- Covers the left shoulder edge of a reception robot's chest and gives it a raised, rounded line.
- Datum: centreline, shoulder axis (fore and aft), floor; "out" is to the robot's left.
- Carrier: the chest deck, a painted ABS skin (surface supplied), about 193 out at 1,195 high, top at 1,260.
- Chest shell: begins below a seam that is 1,118 high at the side and falls in front, to about 1,102 under the trim's tip. It must come off separately, after the deck has been lifted straight up.
- Arm: its inner face turns 211 out.
- A collar 55 across turns round the shoulder axis, 1,100 high, from 200 out.
- Screen bezel: reaches 137 out.
- Load: bumps and leaning hands, up to 50 N, backed by the deck.
- Quantity: 120 a year.

The underside has to fit the deck's double curve and the outside is another free form, so the thickness changes everywhere. Printing in PA12 gives that without a tool, and paint hides the grain.

The trim runs 289 mm, from 188 ahead of the shoulder axis to 101 behind. It rises to 1,265 and reaches 205 out, so the turning arm passes with 6 mm to spare. Over the shoulder axis its lower edge arches up to about 1,139. The collar's top is at 1,127.5, which leaves 11 mm. In front the edge drops to about 1,100 and laps over the seam, but stays at least 0.3 mm off the chest shell. Adhesive goes on the deck alone, so the shell comes away once the deck is off. The shell widens upward, so a lap that followed deck and shell at 0.2 mm would hook under the shell's upper edge by up to about 1 mm when the deck is lifted, and the mirrored trim on the right keeps the deck from moving aside. The inside of the lap is therefore upright, 0.3 mm outside the shell's upper edge. Its gap to the shell opens to about 2.5 mm at the bottom.

Inside it is hollow behind a 2.5 mm wall, with solid tips. Where the curves would run out to nothing on the deck, I cut the upper and lower edges back to lands of about 1 mm, so that they print whole.

The model, in CadQuery:

```python
"""Left shoulder trim."""

import math
import cadquery as cq

# the robot faces -Y, and its left arm is at +X
HIP_Z = 522
TORSO = [
    (500, -235, 235, -236, 236, 2, 2),
    (HIP_Z, -231, 231, -231, 231, 2, 2),
    (550, -225, 225, -223, 223, 2, 2),
    (614, -205, 205, -197, 196, 2.05, 2.05),
    (678, -182, 182, -167, 163, 2.15, 2.15),
    (742, -157, 157, -137, 131, 2.3, 2.3),
    (776, -146, 146, -126, 118, 2.4, 2.4),
    (806, -143, 143, -123, 112, 2.45, 2.45),
    (840, -145, 145, -125, 109, 2.5, 2.5),
    (902, -155, 155, -139, 111, 2.6, 2.6),
    (966, -170, 170, -163, 114, 2.8, 2.8),
    (1030, -185, 185, -192, 117, 3.1, 3),
    (1084, -194, 194, -213, 120, 3.4, 3.2),
    (1118, -197, 197, -219, 122, 3.5, 3.2),
    (1140, -199, 199, -222, 123, 3.5, 3.2),
]
CHEST_DECK = [
    (1060, -200, 200, -215, 125, 3.5, 3.2),
    (1084, -199, 199, -213, 124, 3.5, 3.2),
    (1106, -198, 198, -211, 123, 3.5, 3.2),
    (1124, -197, 197, -208, 122, 3.5, 3.2),
    (1150, -195, 195, -192, 119, 3.8, 3.2),
    (1195, -193, 193, -122, 112, 4.8, 3.2),
    (1232, -188, 188, -65, 99, 4.8, 3.2),
    (1250, -177, 177, -38, 85, 4.4, 3.2),
    (1258, -160, 160, -22, 72, 4, 3.2),
    (1260, -135, 135, -10, 56, 3.6, 3.2),
]
TRIM_Z = 1200
SHOULDER_TRIM = [
    (-188, 161, 173, 64, 82, 2.2, 2.2),
    (-183, 154, 183, 52, 95, 2.4, 2.4),
    (-166, 149, 193, 35, 103, 2.7, 2.5),
    (-116, 144, 201, 1, 100, 3, 2.6),
    (-70, 141, 204, -31, 92, 3.2, 2.6),
    (-38, 139, 205, -52, 84, 3.2, 2.6),
    (0, 138, 205, -65, 78, 3.2, 2.6),
    (40, 138, 203, -64, 78, 3.2, 2.6),
    (70, 140, 197, -50, 76, 3, 2.6),
    (92, 145, 187, -20, 70, 2.6, 2.5),
    (101, 155, 173, 14, 50, 2.2, 2.2),
]
TRIM_HEM = [(-135, 1101.4), (-111, 1109.7), (-80, 1120.5), (-41, 1132), (-10, 1138.5), (24, 1139.5), (57, 1136), (78, 1129.5), (86, 1126)]
TRIM_LIP = [(152.5, -140), (153.5, -109), (151.5, -81), (149.5, -45), (152, -24), (153.5, -16), (151.5, 0), (151.5, 24), (151, 45), (150, 60)]
COVER = 2.5
SEAM = 0.6
BOND = 0.1
SCREEN, SCREEN_LEAN, SCREEN_FOOT = (262, 160), 33, (0, -182, 1150)
DECK_SIDE_X, DECK_SIDE_Z = 185, 1118  # the deck's seam runs level over the shoulders


def deck_seam(x):
    return DECK_SIDE_Z - 34 + 34 * (abs(x) / DECK_SIDE_X) ** 3.8


def blend(rows):
    """A smooth run through the rows that never overshoots them: the row at any distance along it, and its length."""
    steps = [math.hypot(b[0] - a[0], max(abs(v - u) for u, v in zip(a[1:5], b[1:5]))) for a, b in zip(rows, rows[1:])]
    rates = [[(v - u) / h for u, v in zip(a, b)] for a, b, h in zip(rows, rows[1:], steps)]
    slopes = [rates[0], *([2 * p * q / (p + q) if p * q > 0 else 0 for p, q in zip(a, b)] for a, b in zip(rates, rates[1:])), rates[-1]]
    run = [0]
    for step in steps:
        run.append(run[-1] + step)

    def row(s):
        k = min(max(sum(r <= s for r in run) - 1, 0), len(steps) - 1)
        t, h = (s - run[k]) / steps[k], steps[k]
        return [(1 + 2 * t) * (1 - t) ** 2 * a + t * (1 - t) ** 2 * h * p + t * t * (3 - 2 * t) * b + t * t * (t - 1) * h * q for a, b, p, q in zip(rows[k], rows[k + 1], slopes[k], slopes[k + 1])]

    return row, run[-1]


def on_row(row, turn, mid=None):
    """The point of a row's outline at that angle; mid is the y of its widest line, if that isn't its middle."""
    z, x0, x1, y0, y1, front, back = row
    mid = (y0 + y1) / 2 if mid is None else mid
    c, s = math.cos(turn), math.sin(turn)
    n, deep = (front, mid - y0) if s < 0 else (back, y1 - mid)
    r = (abs(c) ** n + abs(s) ** n) ** (-1 / n)
    return cq.Vector((x0 + x1) / 2 + (x1 - x0) / 2 * r * c, mid + deep * r * s, z)


def height_on(rows, z):
    """How far along the rows that height lies."""
    row, length = blend(rows)
    low, high = 0, length
    for _ in range(30):
        low, high = ((low + high) / 2, high) if row((low + high) / 2)[0] < z else (low, (low + high) / 2)
    return low


def on_skin(row, s, turn, mid):
    """A point of the surface, and the way out of it."""
    normal = (on_row(row(s), turn + 0.02, mid) - on_row(row(s), turn - 0.02, mid)).cross(on_row(row(s + 1), turn, mid) - on_row(row(s - 1), turn, mid))
    return on_row(row(s), turn, mid), normal.normalized()


def skin(rows, wall=0, span=None, count=18, points=30, patches=3, mid=None):
    """A smooth solid through the rows, between the heights of span; with wall, the room inside it."""
    row, length = blend(rows)
    start, end = (height_on(rows, z) for z in span) if span else (0, length)
    wires, part = [], points // patches
    for i in range(count):
        s = start + (end - start) * i / (count - 1)
        ring = [p - out * wall for p, out in (on_skin(row, s, 2 * math.pi * k / points + 1, mid) for k in range(points))]
        if i in (0, count - 1):
            ring = [cq.Vector(p.x, p.y, row(s)[0] + (-wall if i else wall)) for p in ring]
        ways = [((ring[(k + 1) % points] - ring[k - 1]) * 8 - (ring[(k + 2) % points] - ring[k - 2])) * (1 / 12) for k in range(points)] * 2
        wires.append(cq.Wire.assembleEdges([
            cq.Edge.makeSpline((ring * 2)[k:k + part + 1], tangents=[ways[k], ways[k + part]], parameters=list(range(part + 1)), scale=False)
            for k in range(0, points, part)
        ]))
    return cq.Solid.makeLoft(wires)


def shell_edge(turn):
    """A point 0.3 outside the chest shell's upper edge at that angle, seen from above."""
    z = DECK_SIDE_Z
    for _ in range(5):
        point, out = on_skin(blend(TORSO)[0], height_on(TORSO, z), turn, 0)
        z = min(deck_seam(point.x), DECK_SIDE_Z)
    point = point + out * (3 * BOND)
    return point.x, point.y


def deck_skin(wall=0):
    return skin(CHEST_DECK, wall, None, 28, 54, 6, 0)


lean = math.radians(SCREEN_LEAN)
SCREEN_PLANE = cq.Plane(origin=SCREEN_FOOT, xDir=(1, 0, 0), normal=(0, -math.sin(lean), math.cos(lean)))


def deck_body(wall=0):
    """The chest deck's shape, with the flat on which the screen lies."""
    above_screen = (
        cq.Workplane(SCREEN_PLANE)
        .workplane(offset=-wall)
        .center(0, SCREEN[1] / 2)
        .rect(500, 400)
        .extrude(60 + wall)
    )
    return cq.Workplane(obj=deck_skin(wall)).cut(above_screen)


def beside(edge, workplane, scrap):
    """What lies to the scrap side of a smooth edge."""
    return (
        workplane.spline(edge)
        .line(*scrap)
        .lineTo(edge[0][0] + scrap[0], edge[0][1] + scrap[1])
        .close()
        .extrude(120)
    )


def make_left_shoulder_trim():
    lengthwise = cq.Location(cq.Plane(origin=(0, 0, TRIM_Z), xDir=(1, 0, 0), normal=(0, 1, 0)))
    lap = [shell_edge(math.radians(turn)) for turn in range(-52, -19, 2)]  # cut upright to just above the seam, so that the trim lifts off past the chest shell
    return (
        cq.Workplane(obj=skin(SHOULDER_TRIM, count=26).moved(lengthwise))
        .cut(deck_body(-2 * BOND))
        .cut(skin(SHOULDER_TRIM, COVER, (-166, 80), count=22).moved(lengthwise))
        .cut(beside(lap, cq.Workplane("XY", origin=(0, 0, DECK_SIDE_Z + SEAM / 2 - 120)), (-50, 0)))
        .cut(beside(TRIM_HEM, cq.Workplane("YZ", origin=(100, 0, 0)), (0, -50)))
        .cut(beside(TRIM_LIP, cq.Workplane("XY", origin=(0, 0, 1160)), (-50, 0)))
    )


result = make_left_shoulder_trim()
```
